Insulation between one side of a motor coil, the steel tooth it is wound on and the next coil. Supply is 460 V; 288,000 pieces a year.

Datum: motor axis, tooth along x.
- The tooth's flank lies at y = 3 from x 21.5 to 33, where the slot's floor begins. The tip's back runs from (21.5, 3) to (20.5, 4.3).
- The next coil's half of the slot begins at a line 15° from the tooth.
- The steel is 51.1 long. At each end a plastic cap continues the flank for 3, then rounds over at radius 1.5 to its crown, 4.5 beyond the steel.
- The coil is wound after the liner is in place, and must then be covered on its open side too.
- Keep 3 mm of creepage at each end, and separate neighbouring end turns up to 7 beyond the steel. A board lies 12 beyond it.
- Estimated mean winding temperature: 113 to 126 °C on a painted mounting plate, up to 143 °C on a bare one; outer layers up to 7 °C hotter.

One piece has to line three steel faces and then close over the finished coil. A folded film does this, and a moulded channel could not be shut afterwards. I cut it from 0.2 mm PET on a steel-rule die and crease it hot.

It covers slot floor, flank and the back of the tip. Two flaps stand open during winding and are then folded along the slot's middle, where they overlap by 4 mm. The body is 57.1 mm long, so it stands 3 mm out at each end and laps the cap. The long flap has an ear 11 mm wide at each end that reaches 4 mm further, 7 mm beyond the steel, between the end turns.

PET is good to about 130 °C. That misses the bare plate and, with outer layers at up to 133 °C, the worst case on the painted one. The same cut and folds in an aramid-faced laminate are needed before release.

The part in CadQuery (millimetres):

```python
"""Slot liner. Z = 0 is the middle of the stack. Its flaps are folded over the wound coil, so that it closes all round it"""

from math import atan2, cos, degrees, hypot, radians, sin, tan
import cadquery as cq

TEETH = 12
SHEETS = 146
SHEET_T = 0.35
STACK = SHEETS * SHEET_T
STATOR_BORE, TOOTH_W, SLOT_TOP, SLOT_FLOOR, SLOT_MOUTH, TIP_T = 40, 6, 21.5, 33, 2.2, 0.9
LINER_T, LINER_BEND, LINER_PROUD, LINER_EAR, EAR_W = 0.2, 0.3, 3, 4, 11  # 3 mm of creepage at each end of the stack
FLAP_PLAY, LONG_FLAP_END, SHORT_FLAP_END = 0.03, 21.6, 25.6  # along the slot; the flaps overlap by 4


def polar(r, angle):
    return r * cos(radians(angle)), r * sin(radians(angle))


def slope(angle):
    return tan(radians(angle))


def turned(point, angle):
    """A point of the XY plane, turned about the origin."""
    return polar(hypot(*point), degrees(atan2(point[1], point[0])) + angle)


HALF_PITCH = 180 / TEETH


def in_slot(along, off):
    """A point beside the middle of the slot on a tooth's +Y side, so far off it toward the tooth."""
    return turned((along, -off), HALF_PITCH)


TOOTH_NECK, TOOTH_TIP = (SLOT_TOP, TOOTH_W / 2), in_slot(STATOR_BORE / 2 + TIP_T, SLOT_MOUTH / 2)


def liner_path():
    """The liner's outer face, clockwise round one side of a coil: long flap, slot floor, flank, back of the tooth's tip, short flap."""
    inside = 2 * FLAP_PLAY + LINER_T
    neck, toward_tooth = cq.Vector(TOOTH_NECK), cq.Vector(in_slot(0, 1))
    back = cq.Vector(TOOTH_TIP) - neck
    tip = neck + back * ((inside - neck.dot(toward_tooth)) / back.dot(toward_tooth))
    floor_end = (SLOT_FLOOR, SLOT_FLOOR * slope(HALF_PITCH) - FLAP_PLAY / cos(radians(HALF_PITCH)))
    return [in_slot(LONG_FLAP_END, FLAP_PLAY), floor_end, (SLOT_FLOOR, TOOTH_W / 2), TOOTH_NECK, (tip.x, tip.y), in_slot(SHORT_FLAP_END, inside)]


def prism(corners, half_length):
    """A prism through corners, centred on Z = 0."""
    return cq.Workplane("XY", origin=(0, 0, -half_length)).polyline(corners).close().extrude(2 * half_length)


def bend(body, corners, radius):
    """Round the upright edges that stand on corners."""
    return (
        body.edges("|Z")
        .filter(lambda e: any(hypot(e.Center().x - p.x, e.Center().y - p.y) < 1e-3 for p in corners))
        .fillet(radius)
    )


path = [cq.Vector(p) for p in liner_path()]

ways = [(b - a).normalized() for a, b in zip(path, path[1:])]
inward = [cq.Vector(way.y, -way.x) * LINER_T for way in ways]
inner = [p + (a + b) * (1 / (1 + a.dot(b) / LINER_T ** 2)) for p, a, b in zip(path, inward[:1] + inward, inward + inward[-1:])]
ear = [path[0] + ways[0] * along + inward[0] * deep for along, deep in ((0, 0), (EAR_W, 0), (EAR_W, 1), (0, 1))]

liner = prism(path + inner[::-1], STACK / 2 + LINER_PROUD)
liner = bend(liner, path[1:-1], LINER_BEND + LINER_T)
liner = bend(liner, inner[1:-1], LINER_BEND)
liner = liner.union(prism(ear, STACK / 2 + LINER_PROUD + LINER_EAR))

result = liner
```
